A 200 g battery is strapped on the flat aluminium top plate of a small quadcopter, and this part lies between them so that the battery neither slides nor rests on screw heads, with up to 10 N pressing on it. From the plate's centre line and the middle of its two strap slots (18 mm long, inner edges at x ±9.5), the nearest heads are 3.5 mm across and 1.2 mm high at x ±12.4, y +21.7; a cable opening begins at y -21.3, and lightening openings at x 2 to 4.5, y -13.1 to -3.9, at x 3.2 to 6.4, y +4.4 to +25.2, and at x 3.2 to 6.4, y +32.9 to +55.5, on both sides, should stay open. It works outdoors from -10 to 40 °C; the yearly need is 500.

Grip and height are the whole task, so a flat piece of self-adhesive EPDM sheet does it. It is cut to outline with no mould.

The sheet is 2 mm thick. The screw heads are 1.2 mm high, so the battery lies 0.8 mm above them.

The outline follows what surrounds it. It is 9.4 mm wide each side of the centre line along the strap slots, which keeps the strap's way free by 0.1 mm. Behind them it widens to 10.2 mm, 0.45 mm short of the screw heads. The front ends 0.8 mm before the cable opening.

Two pairs of slots repeat the plate's first openings. Towards the rear the pad forks into two prongs, which pass outside the third pair. The slots are cut before the outline, while the sheet still holds the piece.

The model, in CadQuery:

```python
"""Battery pad. Its origin is on the plate's top face and centre line, 26 mm behind the middle of the strap slots: y here is the brief's y less 26."""

import cadquery as cq

TOP_SLOTS = [[(2, -40, 0.8), (4.5, -38, 0.8), (4.5, -29, 0.8), (2, -31, 0.8)],
             [(3.2, -25, 0.8), (6.4, -17, 3), (6.4, -6, 3), (3.2, 3, 0.8)]]
PAD_T = 2  # the battery lies 0.8 above the screws' heads
PAD_EDGE = [(5, -46.5, 1), (9.4, -37, 2), (9.4, -16, 1), (10.2, -14, 1), (10.2, 14, 3), (8.4, 21, 0.6), (6.4, 21, 0.6), (6.4, 10, 2),
            (3.2, 5, 0.8)]


def whole(half):
    """A half outline with its mirror image."""
    return half + [(-x, y, r) for x, y, r in reversed(half)]


def rounded(corners):
    """The pad-thick prism inside x, y, radius corners."""
    prism = cq.Workplane("XY").polyline([c[:2] for c in corners]).close().extrude(PAD_T)
    for x, y, r in corners:
        prism = prism.edges(cq.selectors.NearestToPointSelector((x, y, PAD_T / 2))).fillet(r)
    return prism


pad = rounded(whole(PAD_EDGE))
for slot in TOP_SLOTS:
    for side in (1, -1):
        pad = pad.cut(rounded([(side * x, y, r) for x, y, r in slot]))

result = pad
```
